Each of a truck tool box's two drawers needs a body for 20 kg of tools, among them a 550 mm wrench, so 3,000 a year. Measured from the middle of the opening's lower edge, the opening is 640 wide and 81 high, and the box's back is 402 mm behind; two steel slide hangers, 380 long, meet the body's underside 3 mm up, between 257 and 275 mm from the centre and centred 195 mm back. A 9.5 mm lock pin drops through 13 mm left and 37.5 mm back, and the front plate, lock keeper and handles share 4.8 mm rivets through the front wall: at 298 and 19.5 mm each side, 20 and 55 mm up, and round each handle's centre at 169 mm, 41 mm out at 55 mm up and 30 mm out at 18 mm up.

An open box folded from one blank suits this number: laser-cut 1.52 mm DC01, four walls on the brake, corners welded, then powder coated.

It is 636 mm wide and 75 mm high, which leaves 2 mm at each side of the opening and 3 mm above and below. Inside it is 633 mm, so the 550 mm wrench lies flat. At 390 mm long it stays 12 mm off the box's back, so the drawer's stop is never the rear wall.

Each corner has a small relief where the bends would meet and a 0.2 mm seam for the weld. The front wall carries all sixteen 5.1 mm rivet holes. The floor has a 12.5 mm hole for the lock pin, 3 mm larger than the pin, so that the pin still drops when the drawer sits slightly off. A 5 mm hole high in each side wall lets the pan hang in the coating line.

The model, in CadQuery:

```python
"""Drawer pan. Its origin is the middle of its lower front edge, 3 mm above the middle of the opening's lower edge; y runs back and z up."""

import cadquery as cq

T, BEND_R = 1.52, 1.5  # 16 gauge, and its inside radius
BEND = T + BEND_R
RIVET_HOLE = 5.1
SEAM, RELIEF = 0.2, BEND + 0.5  # at the corners of a folded box, before they are welded
HANG_HOLE, HANG_EDGE, PAN_HANG_Y = 5, 10, 26  # the pan hangs by these holes in the coating line
LENGTH = 700
DEPTH = 405
FRONT = -DEPTH / 2
RETURN = 30  # the box's front edge at each side of the opening
OPENING = LENGTH - 2 * RETURN
PAN_W = OPENING - 4
PAN_L = 390
PAN_H = 75
RIVET_ROWS, FACE_RIVET_X, KEEPER_RIVET_X, PULL_X = (17, 52), 298, 19.5, 169
PIN_HOLE = 12.5
PIN_X = -13
PIN_Y = FRONT + 39
PULL_Z = 37
PULL_RIVETS = [(-41, 15), (41, 15), (-30, -22), (30, -22)]
SIDES = (-1, 1)
UP = (True, True, False)
KEEPER_RIVETS = [(s * KEEPER_RIVET_X, z) for s in SIDES for z in RIVET_ROWS]
FACE_RIVETS = [(s * FACE_RIVET_X, z) for s in SIDES for z in RIVET_ROWS]
PULL_HOLES = [(s * PULL_X + x, PULL_Z + z) for s in SIDES for x, z in PULL_RIVETS]
PAN_PIN = (PIN_X, PIN_Y - FRONT - T)


def holes(body, plane, points, d, reach=LENGTH):
    """Cuts round holes square to the plane, as far as reach to both sides."""
    return body.cut(cq.Workplane(plane).pushPoints(points).circle(d / 2).extrude(reach, both=True))


def pan(width, length, height):
    """A box folded up from one blank, with a relief and a seam at each corner."""
    inside = (
        cq.Workplane("XY", origin=(0, 0, T))
        .box(width - 2 * T, length - 2 * T, height, centered=UP)
        .faces("<Z").edges().fillet(BEND_R)
    )
    reliefs = cq.Workplane("XY").rarray(width, length, 2, 2).box(2 * RELIEF, 2 * RELIEF, 2 * RELIEF)
    seams = (
        cq.Workplane("XY")
        .rarray(width, length - 2 * T - SEAM, 2, 2)
        .box(2 * BEND, SEAM, height, centered=UP)
    )
    return (
        cq.Workplane("XY")
        .box(width, length, height, centered=UP)
        .faces("<Z").edges().fillet(BEND)
        .cut(inside)
        .cut(reliefs)
        .cut(seams)
    )


drawer = pan(PAN_W, PAN_L, PAN_H).translate((0, PAN_L / 2, 0))
drawer = holes(drawer, "XZ", FACE_RIVETS + KEEPER_RIVETS + PULL_HOLES, RIVET_HOLE, T)
drawer = holes(drawer, "YZ", [(PAN_HANG_Y, PAN_H - HANG_EDGE)], HANG_HOLE)
drawer = holes(drawer, "XY", [PAN_PIN], PIN_HOLE)

result = drawer
```
